Loaders push parcels of up to 25 kg onto a level belt from one side. On the other side a wall must catch whatever slides across, including a parcel that rides on another.

The bed is 2,286 mm long, with sides 89 deep. Measure from its top and from the hitch end. The loading opening faces this wall from 380 onward. At the hitch the wall meets an end flange 484 high, and at the tail one 914 high; both are 5 thick and 41 wide.

The bed has holes for M10 carriage bolts, which the wall shares, at 56, 105 and 305 from both ends and at mid-length, in rows 28 and 70 below the top. Roller screws, M8, pass 610 from each end, 58 below, and shift 12 along the belt. Over the first 500 a steel plate stands 2.5 outside the bed's side, with the wall's foot between them. Two ribs stand outside, 762 from each end.

Build rate: 300 a year.

The two end flanges differ by 430 in height, so the top edge has to climb. It rises from 484 to 914 over the first 610 and then runs level. Where the loading opening begins, the wall is already 750 high, and most of the opening faces the full 914.

It is one sheet of 2.5 mm S235, laser-cut, folded and powder-coated. The thickness fills the gap between the bed and the plate at the hitch. The foot covers the bed's side to its full 89.

Both parts of the top edge fold outward by 41, with a lip of 22 turned down, to stiffen them against a shoved parcel. The sloping flange stops 20 short at each end. Without that, its lip would run into the level one at the corner.

Square holes of 11 mm keep the carriage bolts from turning. Slots 9 wide with 12 of travel let the roller screws shift. The sheet stops 5 short at both ends, where the end flanges go.

CAD program (CadQuery, mm):

```python
"""Near entry wall."""

import math
import cadquery as cq

CLEAR = {4: 4.5, 5: 5.5, 6: 6.6, 8: 9, 10: 11, 12: 13.5, 16: 17.5}
SLOPE = 9.2
FOOT_HEIGHT = 1067  # bed top where the incline's length is counted from
ENTRY_HEIGHT = 1219
ENTRY_L = 2286
DRIVE_S = 305
BED_X = 470
BED_D = 89
ROWS = (-28, -70)  # bolt rows in the bed's side
SPLICE_BOLTS = (56, 105)  # from a bed's end
ENTRY_BOLTS = (305, ENTRY_L / 2)
ENTRY_ROLLER = 610
WALL_T, WALL_H, TALL_H = 2.5, 610, 914
CAP_W, CAP_LIP = 41, 22  # top flange and its lip
BAR_T = 5
RAMP_L = 610  # the near entry wall climbs to its full height over this
ROLLER_Z = -58
TRACKING = 12  # travel of a roller's end or an end pulley's bearing in its slots


def on_incline(s, n):
    """The machine's y and z of a point s up the incline and n above its bed."""
    a = math.radians(SLOPE)
    return n * math.sin(a) - s * math.cos(a), FOOT_HEIGHT + s * math.sin(a) + n * math.cos(a)


HITCH_WALL_H = round(on_incline(DRIVE_S, WALL_H)[1]) - ENTRY_HEIGHT - 15


def side(x):
    """The upright plane along the belt at x; its sketches are in y and z."""
    return cq.Workplane("YZ", origin=(x, 0, 0))


def from_ends(length, distances):
    return sorted({y for d in distances for y in (d, length - d)})


def pairs(places):
    return [(y, z) for y in places for z in ROWS]


def cap(a, b):
    """The folded flange along the top line from a to b, each a y and z."""
    length = math.dist(a, b)
    way = cq.Vector(0, b[0] - a[0], b[1] - a[1]).normalized()
    relief = math.ceil(CAP_LIP * abs(way.z / way.y)) + 4 * (abs(way.z) > 1e-6)  # a sloping flange stops short of its neighbours
    start = cq.Vector(0, *a) + way * relief
    x0, x1 = BED_X, BED_X + CAP_W
    t, r = WALL_T, 2 * WALL_T  # r is the outer radius
    return (
        cq.Workplane(cq.Plane(origin=start, xDir=(1, 0, 0), normal=way * -1))
        .moveTo(x1, -CAP_LIP)
        .lineTo(x1, -r)
        .tangentArcPoint((x1 - r, 0), relative=False)
        .lineTo(x0 + r, 0)
        .tangentArcPoint((x0, -r), relative=False)
        .lineTo(x0, -CAP_LIP)
        .lineTo(x0 + t, -CAP_LIP)
        .lineTo(x0 + t, -r)
        .tangentArcPoint((x0 + r, -t), relative=False)
        .lineTo(x1 - r, -t)
        .tangentArcPoint((x1 - t, -r), relative=False)
        .lineTo(x1 - t, -CAP_LIP)
        .close()
        .extrude(2 * relief - length)
    )


ENTRY_WALL_BOLTS = pairs(from_ends(ENTRY_L, ENTRY_BOLTS))
bolts = [*ENTRY_WALL_BOLTS, *pairs(from_ends(ENTRY_L, SPLICE_BOLTS))]

y0, y1 = BAR_T, ENTRY_L - BAR_T
top = [(y0, HITCH_WALL_H), (RAMP_L, TALL_H), (y1, TALL_H)]
bottom = [(y1, -BED_D), (y0, -BED_D)]

sheet = (
    side(BED_X)
    .polyline([(y, z - 3 * WALL_T) for y, z in top] + bottom)
    .close()
    .extrude(WALL_T)
)
for a, b in zip(top, top[1:]):
    sheet = sheet.union(cap(a, b))

# For the necks of carriage bolts.
square_holes = (
    side(BED_X)
    .pushPoints(bolts)
    .rect(CLEAR[10], CLEAR[10])
    .extrude(WALL_T)
    .edges("|X")
    .fillet(1)
)
roller_slots = (
    side(BED_X)
    .pushPoints([(y, ROLLER_Z) for y in from_ends(ENTRY_L, [ENTRY_ROLLER])])
    .slot2D(TRACKING + CLEAR[8], CLEAR[8])
    .extrude(WALL_T)
)

result = sheet.cut(square_holes).cut(roller_slots).mirror("YZ")
```
